A switch box hangs under a motor's round shell. This is the end wall that carries the toggle. Heights in mm from the underside of the box's cover, distances from the vertical plane through the motor's axis.

- Shell: 101 diameter, axis at height 80, steel.
- The wall's outer face stands at 32.
- Two steel side plates run along the box, inner faces 40 apart, from height 2.4 to 37. They are cut to the shell's curve.
- Toggle: M12 bush with a keyway 1.9 wide, centre at height 17, keyway at 45°. Its body, 22 x 12 x 12.5, sits inside.
- An outer plate has two prongs, 3 wide and 0.8 thick, 10.1 from the bush's centre, square to the keyway; they must find a hold.
- The lever takes 5 N, 17 out; the nut must not turn the switch.
- The wall is part of the earth path.
- 3,000 a year.

Shell and side plates are steel, so I join by spot welds, which also carry the earth. The wall is 1 mm steel, cut by laser with its holes and then bent.

Two laps, 11 mm long, turn inward against the side plates and give the welding electrodes room. Their upper corners are cut off by 6 mm, because the shell's curve dips below height 37 there.

At the top a flange 7.5 mm long turns outward, rising at 42° to the horizontal. A line at that angle touches the shell 50.5 x sin 42° = 33.8 mm from the centre plane, which is the flange's middle, so it lies within about 0.15 mm of the curve and can be welded.

The bush's hole is 12.2 mm with a tongue 1.6 mm wide that enters the keyway and stops the switch from turning under its nut. Two windows of 3.4 mm take the plate's prongs. The lever's load is only 5 x 17 = 85 N mm.

The part in build123d (millimetres):

```python
"""Switch wall. Y is the height above the cover's underside; Z runs inward from the outer face, which stands at 32 from the motor's centre plane."""

from math import cos, radians, sin
from build123d import *

SHEET, BEND_R = 1, 0.8  # the sheet's thickness and the bends' inside radius
SHELL_D = 101
AXIS_H = 80
BOX_L = 64
BOX_W = 42
BOX_H = 37
LAP, FLANGE, FLANGE_ANGLE = 11, 7.5, 42
COVER_R = 2.4
SWITCH_H, SWITCH_TURN = 17, 135
PRONG_R = 10.1
PRONG_W = 3
BUSH_D = 12


def strip(points, radii, thickness):
    """Section of bent sheet: one face runs through the points, and the metal lies to its right."""
    with BuildSketch() as section:
        with BuildLine():
            FilletPolyline(points, radius=radii)
            offset(amount=thickness, side=Side.RIGHT)
        make_face()
    return section.sketch


def box_wall():
    """A wall with two laps for the sides and a flange that lies on the shell."""
    half, outer, slope = BOX_W / 2 - SHEET, BEND_R + SHEET, radians(FLANGE_ANGLE)
    knee = AXIS_H - (SHELL_D / 2 - (BOX_L / 2 - SHEET) * sin(slope)) / cos(slope)
    with BuildPart() as wall:
        with BuildSketch(Plane.XZ.offset(-(BOX_H + COVER_R) / 2)):
            with Locations((0, LAP)):
                RectangleRounded(2 * half, 2 * LAP, outer)
            offset(amount=-SHEET, mode=Mode.SUBTRACT)
            Rectangle(2 * half, 2 * LAP, mode=Mode.INTERSECT)
        extrude(amount=(BOX_H - COVER_R) / 2, both=True)
        chamfer(wall.edges().filter_by(Axis.X).group_by(Axis.Z)[-1].group_by(Axis.Y)[-1], 6)
        with BuildSketch(Plane.YZ):
            add(strip([(BOX_H, SHEET), (knee, SHEET), (knee + FLANGE * sin(slope), SHEET - FLANGE * cos(slope))], outer, SHEET))
        extrude(amount=half - outer - 0.5, both=True)
        fillet(wall.edges().filter_by(lambda e: abs(e.length - SHEET) < 0.01).group_by(Axis.Y)[-1], 2)
    return wall.part


def keyed_hole():
    """Takes the switch's bush, with a tongue in its keyway."""
    with BuildSketch() as hole:
        Circle(BUSH_D / 2 + 0.1)
        with Locations((BUSH_D / 2, 0)):
            Rectangle(1.4, 1.6, mode=Mode.SUBTRACT)
    return hole.sketch


hole = keyed_hole()
with BuildPart() as wall:
    add(box_wall())
    with BuildSketch(), Locations(Location((0, SWITCH_H), 180 - SWITCH_TURN)):
        add(hole)
        with PolarLocations(PRONG_R, 2, 90):  # for the plate's prongs
            Rectangle(PRONG_W + 0.4, PRONG_W + 0.4)
    extrude(amount=SHEET, mode=Mode.SUBTRACT)

result = wall.part
```
